Sheet-steel covers, 1.5 mm thick, close the service openings in a machine's base, and each M8 cover screw needs a part behind the sheet that takes its pull. The cover's outer face stands 15 mm off the base wall, the screw passes a 9 mm hole in the cover and enters a thread in the wall, and a sponge seal, squeezed from 19 to 13.5 mm, has its edge 11 mm from the screw's axis. A class 8.8 screw may pull with up to 36.6 mm² × 580 MPa = 21 kN; the covers are hosed from outside and come off for service, when nothing should drop out, and with twelve screws on each machine 300 parts are needed a year.

Without a solid stop, tightening the screw would dish the 1.5 mm sheet towards the wall. The part is therefore a plain sleeve, 13.5 mm long, which fills the gap between the cover's inner face and the wall and also sets how far the seal is squeezed.

The bore is 9 mm, like the cover's hole. The outside is 18 mm, which leaves 2 mm to the seal; at 22 mm it would touch. Its section is π/4 × (18² − 9²) = 191 mm², so at 21 kN it sees 110 MPa, about half the yield of S235.

It is drilled and parted from bright bar, with no other turning. S235 welds to the steel cover, so the sleeves come away with it and cannot be lost. They are coated together with the cover.

CAD program (build123d, mm):

```python
"""Panel spacer."""

from collections import namedtuple
from build123d import *

Metric = namedtuple("Metric", "pitch clear head counterbore key")
METRIC = {3: Metric(0.5, 3.4, 5.5, 6.5, 2.5), 4: Metric(0.7, 4.5, 7, 8, 3), 5: Metric(0.8, 5.5, 8.5, 10, 4),
          6: Metric(1, 6.6, 10, 11, 5), 8: Metric(1.25, 9, 13, 15, 6), 10: Metric(1.5, 11, 16, 18, 8),
          12: Metric(1.75, 13.5, 18, 20, 10), 16: Metric(2, 17.5, 24, 26, 14), 20: Metric(2.5, 22, 30, 33, 17)}
PANEL_DEPTH = 15
PANEL_T = 1.5
SPACER_D = 18


def level(z):
    return Pos(0, 0, z)


def raised(frames, z):
    return [frame * level(z) for frame in frames]


LOW = (Align.CENTER, Align.CENTER, Align.MIN)
CUT = Mode.SUBTRACT


def disc(d, start, end, mode=Mode.ADD, at=(Location(),)):
    with Locations(*raised(at, start)):
        Cylinder(d / 2, end - start, align=LOW, mode=mode)


def bore(d, start, end, at=(Location(),)):
    disc(d, start, end, CUT, at)


with BuildPart() as spacer:
    disc(SPACER_D, 0, PANEL_DEPTH - PANEL_T)
    bore(METRIC[8].clear, 0, PANEL_DEPTH)

result = spacer.part
```
